A ring magnet has to be fixed to the tail of a motor shaft, at a set angle. The magnet is ferrite, 35 x 27 x 22 mm, six poles, with a notch 2.1 mm wide and 2.3 mm deep in its front face at 15.5 mm radius. It starts 8 mm behind the shaft's shoulder, which is the datum.

Shaft seat: 17.98 mm, with a flat 8.5 mm from the axis, 6.35 mm long and centred 4 mm behind the shoulder. The notch must lie opposite the flat. A stator with a 36.4 mm bore is later slid over the part from behind, and a board stands 31 mm behind the shoulder. Speed is 3,000 rpm, at up to 100 °C, and the only torque is the magnet's own inertia. The part must come off again for service. Quantity: 3,000 a year.

Ferrite is brittle and can't take a screw, so a steel sleeve carries it. Steel also closes the flux behind the six poles. The shape is round and small: turned from free-cutting bar, then drilled.

A collar of 36 x 8 mm sets the magnet's position and holds both means of timing. An M4 thread runs radially through it at 4 mm, over the shaft's flat. The 9 mm of wall there takes a 6 mm set screw that ends below the surface. Opposite, a 1.98 mm hole at 15.5 mm radius grips a 2 mm pin that reaches into the magnet's notch.

Behind the collar, the 26.92 mm body leaves 0.04 mm of glue all round. The whole is 30 mm long, level with the magnet's end and 1 mm short of the board. The 18 mm bore slides on the seat, so the hub can be drawn off.

CAD program (CadQuery, mm):

```python
"""Tacho hub."""

import cadquery as cq

EDGE = 0.5  # lead-in chamfers
GLUE = 0.08
HUB_L = 30
HUB_BORE = 18
HUB_D = 27
HUB_COLLAR_D = 36
HUB_COLLAR_T = 8
HUB_PIN_D = 2
HUB_PIN_R = 15.5
HUB_THREAD_D = 4
HUB_THREAD_L = 9.5

# collar and barrel, bored through
hub = (
    cq.Workplane("XY")
    .circle(HUB_COLLAR_D / 2)
    .extrude(HUB_COLLAR_T)
    .faces(">Z")
    .workplane()
    .circle((HUB_D - GLUE) / 2)
    .extrude(HUB_L - HUB_COLLAR_T)
    .faces(">Z")
    .edges()
    .chamfer(EDGE)
    .faces(">Z")
    .workplane()
    .hole(HUB_BORE)
    .faces("<Z")
    .edges(cq.selectors.RadiusNthSelector(0))
    .chamfer(EDGE)
)

# radial thread, from the collar's rim into the bore
thread = (
    cq.Workplane("XZ", origin=(0, HUB_COLLAR_D / 2, HUB_COLLAR_T / 2))
    .circle(HUB_THREAD_D / 2)
    .extrude(HUB_THREAD_L)
)

# press-fit pin hole through the collar
pin_hole = (
    cq.Workplane("XY", origin=(0, -HUB_PIN_R, 0))
    .circle((HUB_PIN_D - 0.02) / 2)
    .extrude(HUB_COLLAR_T)
)

result = hub.cut(thread).cut(pin_hole)
```
